The back plate joins six blades of a centrifugal fan wheel to the motor's rotor. Heights are from the fan's mounting face, rising toward the inlet.

- Rotor: 95.8 mm spigot, seat at 51 mm, five M5 threads on a 107 mm circle. The plate comes on from behind, over a 90 mm motor flange.
- Blades: they stand at 42 mm, out to 150.5 mm radius, and at 51 mm inside 80 mm radius. Each foot follows a 123 mm arc centred 59 mm off the axis.
- Each blade has four tabs, at 79, 103, 123 and 143 mm radius: 10 mm wide, 1.2 mm thick, 5.7 mm long, leaning 9°. All enter at once, and a fixture folds them.
- A hex key must reach four mounting bolts behind the plate, on a 143 mm circle.
- At 1,400 rpm each blade pulls outward with 150 N, shared with the front shroud.
- Balance weights clip on near the edge.
- Condensation; wiped with isopropanol; lifted overhead.
- 20,000 a year.

A pressed disc can do this: its own rotation loads it little. At 1,400 rpm the rim moves at 22.7 m/s, so its hoop stress is 2,700 × 22.7² = 1.4 MPa. I use 1.5 mm 5052-H32, which can be wiped bare. It weighs about 0.29 kg; the same plate in steel would weigh 0.85 kg.

- **Dish.** A 9 mm step takes the sheet from the rotor's seat down to the blades' feet.
- **Bore, 96 mm.** It centres on the spigot with 0.1 mm all round and passes the motor flange.
- **Slots, 2.8 mm wide.** A leaning tab moves 5.7 × tan 9° = 0.9 mm sideways as the plate goes on. The extra width is all toward the hub, so the blades' pull still finds the outer wall close.
- **Three 6 mm holes at 73 mm radius.** They locate the folding fixture, then pass the hex key, slightly slanted, to the bolts.
- **Rim.** Turned 6 mm rearward, it stiffens the edge and holds the balance clips.

Bore, holes and slots are pierced in one tool, which keeps them true to each other.

CAD program (CadQuery, mm):

```python
"""Back plate."""

from functools import cache
from math import acos, atan2, cos, degrees, hypot, radians, sin, tan
import cadquery as cq

DEPTH = 185
SHEET = 1.2
SHROUD_Z = 151
RIM_H, RIM_BEND = 6, 3
PLATE_D, PLATE_Z, PLATE_T = 310, 42, 1.5
DISH_Z, DISH_TOP_R, DISH_FOOT_R, DISH_BEND = 51, 80, 92, 6
JIG_HOLES = 3
JIG_ANGLE = 80
PLATE_JIG_R = 73
PLATE_JIG_D = 6
BLADES = 6
CONE_OFFSET, CONE_BEARING, CONE_R, CONE_LEAN = 59, 117, 140.5, 9  # CONE_R: the hollow face at SHROUD_Z
BACK_TABS = (143, 123, 103, 79)  # the innermost holds the blade's nose to the top of the dish
TAB_W = 10
SLOT_PLAY = 0.2
BACK_SLOT_W = 2.8
WHEEL_SCREWS, WHEEL_SCREW_R, WHEEL_SCREW_ANGLE, WHEEL_SCREW_HOLE = 5, 53.5, 70, 5.5
SPIGOT_D = 96


def polar(radius, angle, z=0):
    return cq.Vector(radius * cos(radians(angle)), radius * sin(radians(angle)), z)


CONE_AXIS = polar(CONE_OFFSET, CONE_BEARING)


def turned(*corners):
    """A solid of revolution about Z from corners (r, z) or (r, z, fillet radius)."""
    points = [corner[:2] for corner in corners]
    section = cq.Sketch().polygon(points + points[:1])
    for r, z, radius in (corner for corner in corners if len(corner) == 3):
        section = section.reset().vertices(cq.selectors.NearestToPointSelector((r, z, 0))).fillet(radius)
    return cq.Workplane("XZ").placeSketch(section.reset()).revolve(360, (0, 0, 0), (0, 1, 0))


def cone_radius(z):
    return CONE_R + (z - SHROUD_Z) * tan(radians(CONE_LEAN))


def on_blade(r, z, out=0):
    """The point at radius r and height z that lies `out` behind the blade's hollow face."""
    radius = cone_radius(z) + out
    spread = acos((r**2 - CONE_OFFSET**2 - radius**2) / (2 * CONE_OFFSET * radius))
    return CONE_AXIS + polar(radius, CONE_BEARING - degrees(spread), z)


@cache
def plate_form():
    return turned(*plate_line(0), *plate_line(PLATE_T)[::-1])


def on_plate(r):
    plumb = cq.Edge.makeLine(cq.Vector(0, r, 0), cq.Vector(0, r, DEPTH))
    top = max(v.Center().z for v in plumb.intersect(plate_form().val()).Vertices())
    return on_blade(r, top, SHEET)


def tab_root(edge, r):
    """Both ends of a tab's root, on the face of the blade from which its slot is laid out."""
    along = edge(r + 1) - edge(r - 1)
    return [edge(r) + along * (side * TAB_W / 2 / hypot(along.x, along.y)) for side in (-1, 1)]


def plate_slots():
    """The corners in plan of one blade's slots.

    Widened toward the hub, so that the plate passes over all the leaning tabs at once.
    """
    slots = []
    for r in BACK_TABS:
        start, end = (cq.Vector(p.x, p.y, 0) for p in tab_root(on_plate, r))
        along = (end - start) * (1 / TAB_W)
        start, end = start - along * SLOT_PLAY, end + along * SLOT_PLAY
        near, far = (cq.Vector(-across / along.y, 0, 0) for across in (-SLOT_PLAY, BACK_SLOT_W - SLOT_PLAY))
        slots.append([start + near, start + far, end + far, end + near])
    return slots


def plate_line(out):
    """From the bore to the rim, `out` off the face that the blades meet."""
    shift = out * tan(atan2(DISH_Z - PLATE_Z, DISH_FOOT_R - DISH_TOP_R) / 2)
    rim = PLATE_D / 2 - out
    return [(SPIGOT_D / 2, DISH_Z - out), (DISH_TOP_R - shift, DISH_Z - out, DISH_BEND + PLATE_T - out),
            (DISH_FOOT_R - shift, PLATE_Z - out, DISH_BEND + out),
            (rim, PLATE_Z - out, RIM_BEND + PLATE_T - out), (rim, PLATE_Z - RIM_H)]


jig_holes = (
    cq.Workplane("XY")
    .polarArray(PLATE_JIG_R, JIG_ANGLE, 360, JIG_HOLES)
    .circle(PLATE_JIG_D / 2)
    .extrude(DEPTH)
)
screw_holes = (
    cq.Workplane("XY")
    .polarArray(WHEEL_SCREW_R, WHEEL_SCREW_ANGLE, 360, WHEEL_SCREWS)
    .circle(WHEEL_SCREW_HOLE / 2)
    .extrude(DEPTH)
)
plate = plate_form().cut(jig_holes).cut(screw_holes)

for corners in plate_slots():
    slot = cq.Workplane("XY").polyline(corners).close().extrude(DEPTH)
    for i in range(BLADES):
        plate = plate.cut(slot.rotate((0, 0, 0), (0, 0, 1), 360 * i / BLADES))

result = plate
```
